Datum: the front face of the front bearing's inner ring; distances run toward the cutter.
- Clamps the inner rings of a router spindle's front bearings and takes the cutter's 100 N thrust.
- Shaft thread: M20 x 1, assembled with thread lock.
- The inner ring may be touched up to 24 mm diameter.
- A fixed cap surrounds it: bore 33 mm from 0 to 3.5, then a lip of 29.6 mm bore to 7. Wood dust must not get past, at 24,000 rpm.
- The shaft's spanner flats begin at 13.
- The finished rotor is trimmed to G2.5 with M2.5 x 3 set screws; this is the only place for them at the cutter end.
- Yearly number: 3,000.

One turned C45 part does three jobs: clamping, sealing and balancing. Thread and flinger are cut in one chucking, and the clamping face is ground square to the thread, to 0.003 mm, so that it does not bend the shaft. The nut has no locking feature of its own: the thread lock keeps it from working loose, and must be renewed whenever the nut has been off.

A rubbing seal would heat at this speed. Instead a 32.4 mm flinger, ending 3 mm from the ring, turns behind the cap's lip. The 29 mm body runs inside the lip. Both gaps are 0.3 mm a side, and dust has to turn two corners.

The nut is 11.5 mm long, so 4.5 mm stands out of the cap. The last 4 mm has flats 27 mm apart for a spanner, and it still clears the shaft's own flats by 1.5 mm.

Six M2.5 holes, 5 mm deep on a 24.5 mm circle, open at the front. They can be reached with the spindle assembled, and the flats lie between them.

The model, in CadQuery:

```python
"""Front locknut."""

from math import radians, tan
import cadquery as cq

PITCH = {2.5: 0.45, 3: 0.5, 4: 0.7, 6: 1}
EDGE = 0.5
DRILL_ANGLE = 140
WIDTH = 68
FRONT_BEARING = (20, 37, 9)
INNER_LAND = 24
LOCK_D = 29
LOCK_L = 11.5
LOCK_AF = 27
LOCK_FLAT = 4
FLINGER_D = 32.4
FLINGER_L = 3
TRIM_HOLES = 6
TRIM_DEPTH = 5
FRONT_TRIM = 24.5


def slope(angle):
    return tan(radians(angle))


def half_section(outline):
    return cq.Workplane("XZ").polyline([(d / 2, z) for d, z in outline]).close()


def drill_point(d):
    return d / 2 / slope(DRILL_ANGLE / 2)


def tap_drill(size, depth):
    """Diameter and full depth of the hole drilled for a blind thread."""
    return size - PITCH[size], depth + 1.6 * PITCH[size]


def blind_hole(d, depth):
    core, floor = tap_drill(d, depth)
    return half_section([
        (0, 0), (d, 0), (d, -depth), (core, -depth),
        (core, -floor), (0, -floor - drill_point(core)),
    ]).revolve(360, (0, 0, 0), (0, 1, 0))


def two_flats(across, start, length):
    return (
        cq.Workplane("XY", origin=(0, 0, start))
        .pushPoints([(0, across / 2 + 5), (0, -across / 2 - 5)])
        .rect(WIDTH, 10)
        .extrude(length)
    )


FRONT_THREAD = FRONT_BEARING[0]
LOCK_OUTSIDE = [(INNER_LAND, 0), (INNER_LAND, EDGE), (FLINGER_D, EDGE), (FLINGER_D, FLINGER_L),
                (LOCK_D, FLINGER_L), (LOCK_D, LOCK_L - EDGE), (LOCK_D - 2 * EDGE, LOCK_L)]

trim_hole = blind_hole(2.5, TRIM_DEPTH).val()
trim_holes = (
    cq.Workplane("XY", origin=(0, 0, LOCK_L))
    .polarArray(FRONT_TRIM / 2, 0, 360, TRIM_HOLES)
    .eachpoint(lambda loc: trim_hole.moved(loc), useLocalCoordinates=True)
    .combine()
)

# Its flinger runs behind the cap's lip as a labyrinth.
nut = (
    half_section([(FRONT_THREAD, 0), *LOCK_OUTSIDE, (FRONT_THREAD, LOCK_L)])
    .revolve(360, (0, 0, 0), (0, 1, 0))
    .cut(two_flats(LOCK_AF, LOCK_L - LOCK_FLAT, LOCK_FLAT))
    .cut(trim_holes)
)

result = nut
```
